This plate hangs a tree-felling head from its crane rotator and carries the upper ends of two stem-gathering arms; 120 a year. From the rotator's axis, x sideways and y to the rear, it takes a 100 mm spigot and six M16 bolts on a 173 mm circle, the first at 30°; bosses with 36 mm spigots at (±220, −196) and (±132, 87), between which cylinders push with 31 kN, half of it on this plate; M8 keeper screws 45 mm from the two front bosses; and a V-shaped stem rest along the front, its wings at 28° and its back reaching (±248, −312). Below stand two 15 mm legs from x = ±217, a 12 mm cross beam at y = 113 to 125 and 12 mm lugs and ribs from x = ±19, and above a 10 mm hose shield at (156, −48). Head and load pull with 14 kN, and the crane adds knocks.

Nearly everything in the hanger meets this plate, so its main task is to put each piece in the right place. I laser-cut it from 10 mm plate with a slot for each upright's tab. The tabs are welded through and dressed flush, which leaves the rotator a flat seat.

The calculated loads are modest: half of a cylinder's 31 kN on a 36 × 10 mm boss seat is 43 MPa. The knocks of a jammed head on a crane can't be worked out so neatly, so I take 450 HB plate, which yields at about three times the stress of S355. The beam and ribs under the rotator carry the bending.

The front edge follows the back of the stem rest out to two horns, so the rest is welded along its length. Behind the horns the outline is rounded at 50 mm about the front bosses. The bolt holes are 17.5 mm, and the spigot hole centres the rotator with 0.4 mm of play.

CAD program (CadQuery, mm):

```python
"""Top plate. The origin lies on the underside, 128 mm in front of the rotator's axis; y points to the rear and z up."""

import math
import cadquery as cq


def polar(centre, radius, angle):
    return centre[0] + radius * math.cos(math.radians(angle)), centre[1] + radius * math.sin(math.radians(angle))


def heading(a, b):
    return math.degrees(math.atan2(b[1] - a[1], b[0] - a[0]))


def left(point):
    return (-point[0], *point[1:])


SEAM = 0.4  # play of a boss, post or tab in the plate hole that locates it for welding
TAB, SHORT_TAB = 50, 30  # tabs go through the plate that they stand on, and are welded shut and dressed flush
SMALL_FLAG = (22, 13, 45, 8, 16, 8)
CLEARANCE = {8: 9, 10: 11, 12: 13.5, 16: 17.5}
LUG_X = 19
LUG_T = 12
BEAM_Y = 241
BEAM_T = 12
LEG_X = 217
LEG_T = 15
LEG_TAB_Y = 210
BEAM_TAB_X = 75
LUG_TAB_Y = 278
RIB_TAB_Y = 208
SHIELD_TAB_X = 38
HEAD_T = 10
HEAD_REAR = 305
REST_ANGLE = 28
REST_R = 100
REST_LEG = 222
REST_T = 10
REST_W = 62
REST_APEX = -64
SHIELD_AT, SHIELD_T = (118, 85), 10
ROTATOR = (0, 128)
FLANGE_PCD = 173
FLANGE_BOLTS = [polar(ROTATOR, FLANGE_PCD / 2, 30 + 60 * k) for k in range(6)]
BOX_PIVOT = (220, -68)
BOX_FLAG_ANGLE = 115
BOX_BOSS_SPIGOT = 36
BOX_ANCHOR = (132, 215)


def band(*discs):
    """The outline inside a taut band laid anticlockwise round discs (x, y, r). A negative r is a hollow, 0 a sharp corner."""
    runs = []
    for a, b in zip(discs, discs[1:] + discs[:1]):
        out = heading(a, b) - 90 + math.degrees(math.asin((a[2] - b[2]) / math.dist(a[:2], b[:2])))
        runs.append((polar(a, a[2], out), polar(b, b[2], out), out))
    outline = cq.Workplane("XY").moveTo(*runs[0][0])
    for (_, end, out), (after, _, out_after), disc in zip(runs, runs[1:] + runs[:1], discs[1:] + discs[:1]):
        outline = outline.lineTo(*end)
        if disc[2]:
            turn = (out_after - out) % 360 if disc[2] > 0 else -((out - out_after) % 360)
            outline = outline.threePointArc(polar(disc, disc[2], out + turn / 2), after)
    return outline.close()


def both_sides(*half):
    """A right half, listed from the front to the back, and its mirror image."""
    return (*half, *(left(p) for p in reversed(half)))


def holes(body, places, diameter):
    return body.pushPoints(places).circle(diameter / 2).cutThruAll()


def slots(body, places, size_x, size_y):
    return body.pushPoints(places).rect(size_x + SEAM, size_y + SEAM).cutThruAll()


def pair(point):
    return [left(point), point]


def flag_screw(pin, flag, angle):
    return polar(pin, flag[2], angle)


def rolled_path(start, angle, runs, hand, offset):
    """Along a rolled strip, at an offset from its hollow face: the first point, a disc for each roll, the last point. hand: 1 curls left, -1 right."""
    point, found = start, [(*polar(start, offset, angle - 90 * hand), 0)]
    for run in runs:
        if isinstance(run, tuple):
            centre = polar(point, run[0], angle + 90 * hand)
            angle += hand * run[1]
            point = polar(centre, run[0], angle - 90 * hand)
            found.append((*centre, hand * (run[0] + offset)))
        else:
            point = polar(point, run, angle)
    return [*found, (*polar(point, offset, angle - 90 * hand), 0)]


def backwards(discs):
    return [(x, y, -r) for x, y, r in reversed(discs)]


REST_STRIP = dict(t=REST_T, w=REST_W, corner=20, ends=(1,), runs=[REST_LEG, (REST_R, 2 * REST_ANGLE), REST_LEG])
REST_START = polar((0, REST_APEX), REST_LEG + REST_R * math.tan(math.radians(REST_ANGLE)), -REST_ANGLE)
REST_BACK = rolled_path(REST_START, 180 - REST_ANGLE, REST_STRIP["runs"], 1, REST_T)
HORN = polar(REST_BACK[0], 2, 180 - REST_ANGLE)

half = [(*HORN, 0), (218, -130, -10), (*BOX_PIVOT, 50), (236, HEAD_REAR - 10, 10)]
part = band(*backwards(REST_BACK[1:2]), *both_sides(*half)).extrude(HEAD_T)
part = holes(part, pair(BOX_PIVOT) + pair(BOX_ANCHOR), BOX_BOSS_SPIGOT + SEAM)
part = holes(part, pair(flag_screw(BOX_PIVOT, SMALL_FLAG, BOX_FLAG_ANGLE)), 8)
part = holes(part, [ROTATOR], 100 + SEAM)  # centres the rotator's spigot
part = holes(part, FLANGE_BOLTS, CLEARANCE[16])
part = slots(part, pair((LEG_X + LEG_T / 2, LEG_TAB_Y)), LEG_T, TAB)
part = slots(part, pair((BEAM_TAB_X, BEAM_Y + BEAM_T / 2)), TAB, BEAM_T)
part = slots(part, [place for y in (LUG_TAB_Y, RIB_TAB_Y) for place in pair((LUG_X + LUG_T / 2, y))], LUG_T, SHORT_TAB)
part = slots(part, [(SHIELD_AT[0] + SHIELD_TAB_X, SHIELD_AT[1] - SHIELD_T / 2)], SHORT_TAB, SHIELD_T)

result = part
```
